Under the 15 mm plate that carries a robot arm, a rail along one side of the cabinet's tower joins two uprights and holds the ends of two cross rails. With x from the tower's inner end and z from the plate's underside, the uprights end at z = -40 with M8 threads at x = 20 and 508, the cross rails meet the inner face with M8 threads at x = 228 and 448, z = -20, and M5 fixings are wanted for the plate at x = 63 and 473 and for an outer skin at x = 20, 263 and 508; the tower ends at x = 528. The arm's weight and its brake's slip torque put up to 360 N on this side, and one rail is needed yearly.

Five M5 fixings in two faces ask for a slotted section, so I take stock 40 x 40 profile, slot 8, in 6063-T6, sawn to 528 mm. Slot nuts give all five without a drilled thread.

The M8 joints go across the rail: two from the top into the uprights, two from the outer face into the cross rails. Each is a 9 mm hole with a 14 mm bore 12.5 mm deep, so the head bears on the core and lies below the face that plate or skin covers. An M8 x 50 leaves 22.5 mm in the next core.

For strength I put the whole 360 N midway between the uprights: 360 x 488 / 4 = 43,900 N mm. The lips of the upper and lower faces alone give about 3,700 mm³, hence 12 MPa. The side bores lie at mid-height and leave those lips whole.

CAD program (FreeCAD, mm):

```python
"""Near top rail. The brief's x runs along z here, from the end at z = -264; up is y, with the plate's underside at y = 20, and the outer face looks along -x."""

import math
import FreeCAD as App
import Part
from FreeCAD import Vector

CLEAR = {2: 2.4, 3: 3.4, 4: 4.5, 5: 5.5, 6: 6.6, 8: 9, 10: 11}  # ISO 273, medium
TAP_DRILL = {2: 1.6, 3: 2.5, 4: 3.3, 5: 4.2, 6: 5, 8: 6.8, 10: 8.5}
CAB_L = 1200
GRID, SLOT_W, LIP, SLOT_DEPTH = 40, 8.2, 4.3, 12.25  # profile 40, slot 8
JOINT_BORE, JOINT_SINK = 14, 12.5  # M8 into the profile's core
TOWER_X = 72
END_X = (CAB_L - GRID) / 2
MID_X = TOWER_X + GRID / 2
ARM_RAIL_X = (300, 520)
X, Y, Z = Vector(1, 0, 0), Vector(0, 1, 0), Vector(0, 0, 1)


def polar(radius, angle):
    return radius * math.cos(math.radians(angle)), radius * math.sin(math.radians(angle))


def outline(points, z=0):
    """A closed wire from its corners, at height z."""
    corners = [Vector(x, y, z) for x, y in points]
    return Part.makePolygon(corners + corners[:1])


def bore(part, places, d, depth):
    """Holes that go in against each place's direction."""
    for point, way in places:
        part = part.cut(Part.makeCylinder(d / 2, depth, point - way * depth, way))
    return part


def grid(centre, dx, dy):
    return [(centre[0] + sx * dx / 2, centre[1] + sy * dy / 2) for sx in (-1, 1) for sy in (-1, 1)]


def turned(points, angle):
    turn = App.Rotation(Z, angle)
    return [tuple(turn.multVec(Vector(x, y, 0)))[:2] for x, y in points]


def slot_side(angle):
    """One slot of the profile, anticlockwise, in the face that looks along angle."""
    h = GRID / 2
    points = [(h, -SLOT_W / 2), (h - LIP, -SLOT_W / 2), (h - LIP, -10.2), (12.2, -10.2), (h - SLOT_DEPTH, -5.75)]
    return turned(points + [(a, -b) for a, b in points[::-1]], angle)


def corner_of(angle):
    h = GRID / 2
    return turned([(h, h - 2.5), (h - 0.7, h - 0.7), (h - 2.5, h)], angle)


def profile_section():
    """Outline and hollows of the 40 x 40 profile."""
    rim = []
    for angle in (0, 90, 180, 270):
        rim += slot_side(angle) + corner_of(angle)
    core = [polar(TAP_DRILL[8] / 2, a) for a in range(0, 360, 30)]
    square = lambda x, y: [(x - 2.7, y - 2.7), (x + 2.7, y - 2.7), (x + 2.7, y + 2.7), (x - 2.7, y + 2.7)]
    corners = [square(x, y) for x, y in grid((0, 0), 30.2, 30.2)]
    return rim, [core] + corners


def member(length, cross=()):
    """A length of profile along z, about its middle. cross: places of the screws that join it to others."""
    rim, hollows = profile_section()
    wires = [outline(points, -length / 2) for points in [rim] + hollows]
    part = Part.makeFace(wires, "Part::FaceMakerBullseye").extrude(Z * length)
    for at, sunk in cross:
        part = bore(part, [at], CLEAR[8], 2 * GRID)
        if sunk:
            part = bore(part, [at], JOINT_BORE, sunk)
    return part.removeSplitter()


def through(stations, way, sunk=JOINT_SINK, reach=GRID / 2):
    """Joint screws that enter a member from the side that looks along way."""
    return [((way * reach + Z * s, way), sunk) for s in stations]


UPRIGHTS_X = (-END_X, MID_X, END_X)
TOP_RAIL_L = CAB_L / 2 - TOWER_X
TOP_RAIL_X = TOWER_X + TOP_RAIL_L / 2
side = -1

result = member(TOP_RAIL_L, cross=through([x - TOP_RAIL_X for x in UPRIGHTS_X[1:]], Y) + through([x - TOP_RAIL_X for x in ARM_RAIL_X], X * side))
Part.show(result)
```
